Fingers of a worn stage hand are chains of blocks joined by close-wound springs, each block faced with a mirror. This is the block next to the palm, used in three fingers of each hand: 30 a year.

Take the middle of the root end, on the front face, as datum.

- One spring, 6 mm across, enters the root end and another the outer end. Both lie on the centre line, 5.5 mm behind the front face.
- Each needs 6 mm of bonded length. The outer spring also needs at least 6 mm of coil inside the block that stays free to stretch.
- Each spring must stop at a definite depth, because that sets the gap to the next block.
- Up to 5 N passes along the springs.
- A 3 mm mirror is glued over the whole front.
- Neighbouring fingers leave a width of 22 mm. Length may be up to 28 mm and depth up to 16 mm.
- Dry use; low weight matters.

Two blind seats in one short block decide its length. The root seat is 7 mm deep and the outer one 13 mm, with a 5 mm web between them: 25 mm in all. The drill points take 1.9 mm each from the web, so about 1.3 mm stays between them. Each spring stands on its own floor, and that sets the gap without a gauge.

Pine is light and bonds well with epoxy. The outline is routed, and a jig guides the bores from both ends.

The root seat is 6.2 mm across, 0.2 mm over the spring, for glue. So is the last 6 mm of the outer seat. Its first 7 mm opens to 6.8 mm, which keeps those coils dry and free. Over that wider bore 2.1 mm of wood remains under the mirror.

The block is 14 mm thick and tapers from 20 to 19 mm, inside the finger's width.

The part in build123d (millimetres):

```python
"""First block."""

import math
from collections import namedtuple
from build123d import *

BLOCK_T = 14
SPRING_D = 6
SPRING_DEPTH = 5.5
GLUE_PLAY, GLUED = 0.2, 6  # a seat is so much wider than its spring over so much of its depth, for the epoxy
RELIEF = 0.8  # nearer its mouth a deep seat is so much wider than the spring, whose coils stay dry and free there
LEAD_IN = 0.3  # at the mouth of each seat
BLOCKS = {  # width at the root, width at the end, length
    "First": (20, 19, 25), "Long first": (20, 19, 27),
    "Narrow middle": (17, 16, 21), "Wide middle": (19, 19, 23), "Short middle": (17, 15, 20)}
ROOT_SEAT = 7
END_SEAT = 9
SEAT_WEB = 5  # between the two seats of a block; each spring stands on its floor, which sets the gap
Bore = namedtuple("Bore", "at along d depth mouth")  # depth: of the full diameter; mouth: its countersink


def outline(corners):
    with BuildSketch() as sketch:
        Polygon(*(corner[:2] for corner in corners), align=None)
        for x, y, radius in corners:
            if radius:
                fillet(sketch.vertices().sort_by_distance((x, y, 0))[0], radius)
    return sketch.sketch


def drill(bores):
    """Drills into the part that is being built; each hole ends in the point of a 118 degree drill."""
    low = (Align.CENTER, Align.CENTER, Align.MIN)
    for bore in bores:
        mouth, r = Plane(bore.at, z_dir=bore.along), bore.d / 2
        with Locations(mouth.offset(-2)):
            Cylinder(r, bore.depth + 2, align=low, mode=Mode.SUBTRACT)
        with Locations(mouth.offset(bore.depth)):
            Cone(r, 0, r / math.tan(math.radians(59)), align=low, mode=Mode.SUBTRACT)
        if bore.mouth:
            with Locations(mouth.offset(-1.5)):
                Cone(bore.mouth / 2 + 1.5, r / 2, (bore.mouth - r) / 2 + 1.5, align=low, mode=Mode.SUBTRACT)


def seat(mouth, depth, way=-1, d=SPRING_D, under=SPRING_DEPTH):
    """The bores of a spring's seat; it runs from the mouth toward the wrist, or away from it with way = 1."""
    at = mouth * Pos(0, 0, -under)
    glued = Bore(at.position, Plane(at).y_dir * way, d + GLUE_PLAY, depth, 0)
    *inner, outer = [glued, glued._replace(d=d + RELIEF, depth=depth - GLUED)] if depth >= 1.5 * GLUED else [glued]
    return [*inner, outer._replace(mouth=outer.d + 2 * LEAD_IN)]


def board(corners, thickness, bores):
    with BuildPart() as part:
        extrude(outline(corners), amount=-thickness)
        drill(bores)
    return part.part


def block_corners(kind):
    root, end, length = BLOCKS[kind]
    return [(-root / 2, 0, 0), (root / 2, 0, 0), (end / 2, length, 0), (-end / 2, length, 0)]


def block_seats(kind):
    """The depths of the seats at a block's root and at its end."""
    both = BLOCKS[kind][2] - SEAT_WEB
    return (both - END_SEAT, END_SEAT) if "middle" in kind else (ROOT_SEAT, both - ROOT_SEAT)


def block_bores(kind):
    root, end = block_seats(kind)
    return [*seat(Pos(), root, 1), *seat(Pos(0, BLOCKS[kind][2]), end)]


kind = "First"

result = board(block_corners(kind), BLOCK_T, block_bores(kind))
```
